- What it does: closes the rear end of a flooded underwater hull and fairs the flow.
- Datum: the hull's axis, distances aft of the nose.
- Outside form: an arc of 2150 mm radius, tangent to a 500 mm radius cylinder at 4370 mm, blending at 5500 mm into a round end of 210 mm radius. The end is at 5600 mm.
- The skins ahead end at 5419 mm; the seam is 2 mm wide.
- It sits on the last frame, whose aft face is at 5432 mm and whose rim lies 5.2 mm under the outside form.
- A foam core is bonded inside, from 5450 mm aft.
- It comes off rearward for access to a trim pump.
- Sea water to 61 MPa reaches both faces. Five a year.

Only 11 mm of the frame's rim is left for the cap, from its front edge at 5421 mm to the frame's aft face. Everything else is a bowl about 451 mm across and 179 mm deep that narrows all the way. It leaves a forming tool without undercuts, so ASA is vacuum formed and then drilled in a jig. Over a rim 5.2 mm under the outside form, a wall of 5 mm has 0.2 mm to spare in air. In the deep that is too little: at 61 MPa ASA shrinks by about 0.6%, or 1.3 mm at the rim's radius of 216 mm, and the aluminium frame by less than 0.1 mm, so the cap would jam on the rim and strain its edge. The frame's designer is therefore asked to turn the rim down by 1.8 mm, to 7 mm under the outside form, from 5419 mm, where the skins ahead end, to its aft face. The frame as drawn doesn't have this yet, and until it does the cap must not go into the deep. The turned-down rim gives a gap of 2 mm. The screws stand at about 30° to the radius, so the shrinking cap slides 1.2 / cos 30° = 1.4 mm inward along them, and 0.6 mm of the gap is left. It has that 1.4 mm of play under the screws' heads until it comes up again. The screws are run in only until they are flush, with thread locker, because the wall has nothing behind it to be clamped against.

Four flush M6 screws at 45° to the vertical hold it. They stand 8 mm behind the front edge, measured along the axis. On the sloping surface this leaves about 2.5 mm of plastic beyond each countersink. That is thin, and the screws must not be overtightened. With the four screws out, cap and core draw straight back together.

The part in FreeCAD (millimetres):

```python
"""Tail cap. The end of the tail. x runs forward from the nose, so places aft of it are negative."""

import math
import FreeCAD as App
import Part
from FreeCAD import Vector

LENGTH, HULL_R = 5600, 500
TAIL_X, TAIL_OGIVE = -4370, 2150               # where the taper starts, and its radius
SKIN, SEAM = 5, 2
CAP_SEAM = -5420
CLEARANCE = {6: 6.6}


def taper():
    """The centre and radius of the round tip."""
    run = LENGTH + TAIL_X
    round_r = (TAIL_OGIVE ** 2 - run ** 2 - (TAIL_OGIVE - HULL_R) ** 2) / (2 * (TAIL_OGIVE - run))
    return round_r - LENGTH, round_r


def blend_x(depth):
    """Where the ogive runs into the round tip."""
    centre, round_r = taper()
    return TAIL_X + (centre - TAIL_X) * (TAIL_OGIVE - depth) / (TAIL_OGIVE - round_r)


def hull_r(x, depth=0.0):
    """The radius at x of the surface that lies depth under the outside."""
    if x >= blend_x(depth):
        return math.sqrt((TAIL_OGIVE - depth) ** 2 - (x - TAIL_X) ** 2) - TAIL_OGIVE + HULL_R
    centre, round_r = taper()
    return math.sqrt(max((round_r - depth) ** 2 - (x - centre) ** 2, 0))


def on_hull(x, angle):
    """A place on the outside, with z pointing out and x forward."""
    lean = math.degrees(math.asin((x - TAIL_X) / TAIL_OGIVE))
    around = App.Placement(Vector(0, 0, 0), App.Rotation(Vector(1, 0, 0), angle - 90))
    return around * App.Placement(Vector(x, 0, hull_r(x)), App.Rotation(Vector(0, 1, 0), lean))


def hull_outline(fore, depth):
    """Half the lengthwise section, from fore to the tip."""
    blend, tip = blend_x(depth), depth - LENGTH
    arcs = []
    for a, b in ((fore, blend), (blend, tip)):
        points = [Vector(x, 0 if x == tip else hull_r(x, depth), 0) for x in (a, (a + b) / 2, b)]
        arcs.append(Part.Arc(*points).toShape())
    return arcs


def hull_wall(fore):
    """The skin from fore to the tip."""
    outer_ogive, outer_tip = hull_outline(fore, 0)
    inner_ogive, inner_tip = hull_outline(fore, SKIN)
    axis = Part.makeLine(Vector(-LENGTH, 0, 0), Vector(SKIN - LENGTH, 0, 0))
    rim = Part.makeLine(Vector(fore, hull_r(fore, SKIN), 0), Vector(fore, hull_r(fore), 0))
    section = Part.Face(Part.Wire([outer_ogive, outer_tip, axis, inner_tip, inner_ogive, rim]))
    return section.revolve(Vector(0, 0, 0), Vector(1, 0, 0), 360)


def countersink(d, sink, depth):
    """90 degrees; with spline faces, which cut a doubly curved skin more surely than a cone does."""
    profile = [(0, 1), (sink / 2 + 1, 1), (d / 2, (d - sink) / 2), (d / 2, -depth), (0, -depth)]
    section = Part.Face(Part.makePolygon([Vector(r, 0, z) for r, z in profile + profile[:1]]))
    return section.revolve(Vector(0, 0, 0), Vector(0, 0, 1), 360).toNurbs()


def countersunk(places, screw, depth):
    """ISO 10642."""
    tool = countersink(CLEARANCE[screw], 2.24 * screw, depth + 1)
    return [tool.transformed(place.toMatrix()) for place in places]


HALF = SEAM / 2
SCREWS = [(CAP_SEAM - 9, angle) for angle in (45, 135, -135, -45)]

cap = hull_wall(CAP_SEAM - HALF)
cap = cap.cut(countersunk([on_hull(x, angle) for x, angle in SCREWS], 6, 2 * SKIN))

result = cap
Part.show(result)
```
